Each module of a crawling robot wears a belt of twelve small wheels, and this is the belt itself. Datum: module centre.

It goes over a steel ring 130 mm outside. The ring is 6 mm wide, but up to 22 mm at its pads and lugs, and has M3 radial threads at 45°, 135°, 225° and 315°; those at 45° and 225° are in lugs. Guard strips and their screw heads beside the ring reach out to radius 68.1 mm, so the belt must slide over them endways.

Twelve wheel brackets, 14.4 mm round the belt by 26 mm along the body, sit every 30° from 0°. Their seats must be flat, 70.7 mm from the centre. Each has two 2.7 mm holes, 9.3 mm fore and aft of the middle.

One bracket may carry 50 N. Nothing may stand out between the wheels. Indoor use; 10 a year.

The belt needs twelve flats outside and four supports inside, in a ring over 140 mm across. Milling that would turn most of a thick disc into chips. At ten pieces, printing in PA12 powder, lying flat, needs no tooling and gives a tough, light part.

The bore radius is 68.4 mm, which passes the strips and screw heads with 0.3 mm to spare. The outside is 71.1 mm, so each flat at 70.7 mm is 15.1 mm wide and just holds a 14.4 mm bracket. The wall under a bracket is 2.3 mm. At 29 mm the band runs 1.5 mm past the brackets at each end.

Only four bosses, 9 by 10 mm, reach in to the ring, with 0.15 mm of play for the printed surface. Each has a 3.4 mm hole and a 6.4 mm counterbore down to radius 68.7 mm. The screw clamps 3.55 mm of nylon, and its head stays below the outside.

CAD program (CadQuery, mm):

```python
"""Girdle band."""

import math
import cadquery as cq

WIDE = {2.5: 2.9, 3: 3.4}  # ISO 273, medium: across bends and in printed pieces
RING_R = 65
BAND_SCREWS = (45, 135, 225, 315)
WHEELS = 12
BAND_BORE_R, BAND_R, BAND_FLAT, BAND_W = 68.4, 71.1, 70.7, 29
BAND_BOSS, BAND_PLAY, BAND_SEAT = (9, 10), 0.15, 68.7
RIVET_AT = 9.3
CUT_PLAY = 0.2  # of a rivet in a laser-cut or printed hole
RIVET_D = 2.5


def polar(r, angle):
    return r * math.cos(math.radians(angle)), r * math.sin(math.radians(angle))


def radial(angle, r):
    """A workplane that faces outward from the body's axis, with its x round the ring and its y toward the head."""
    return cq.Workplane(cq.Plane((*polar(r, angle), 0), (*polar(1, angle + 90), 0), (*polar(1, angle), 0)))


STATIONS = [radial(360 * k / WHEELS, BAND_FLAT) for k in range(WHEELS)]

corner_r = BAND_FLAT / math.cos(math.pi / WHEELS)
corners = [polar(corner_r, 360 * (k + 0.5) / WHEELS) for k in range(WHEELS)]
flats = cq.Workplane("XY").polyline(corners).close().extrude(BAND_W / 2, both=True)
bore = cq.Workplane("XY").circle(BAND_BORE_R).extrude(BAND_W, both=True)
band = cq.Workplane("XY").circle(BAND_R).extrude(BAND_W / 2, both=True).intersect(flats).cut(bore)

for a in BAND_SCREWS:
    band = band.union(radial(a, RING_R + BAND_PLAY).rect(*BAND_BOSS).extrude(BAND_SEAT - RING_R))
for a in BAND_SCREWS:
    band = band.copyWorkplane(radial(a, BAND_R + 1)).cboreHole(WIDE[3], 6.4, BAND_R + 1 - BAND_SEAT, 8)
for station in STATIONS:
    band = (
        band.copyWorkplane(station)
        .pushPoints([(0, RIVET_AT), (0, -RIVET_AT)])
        .hole(RIVET_D + CUT_PLAY, 4)
    )

result = band
```
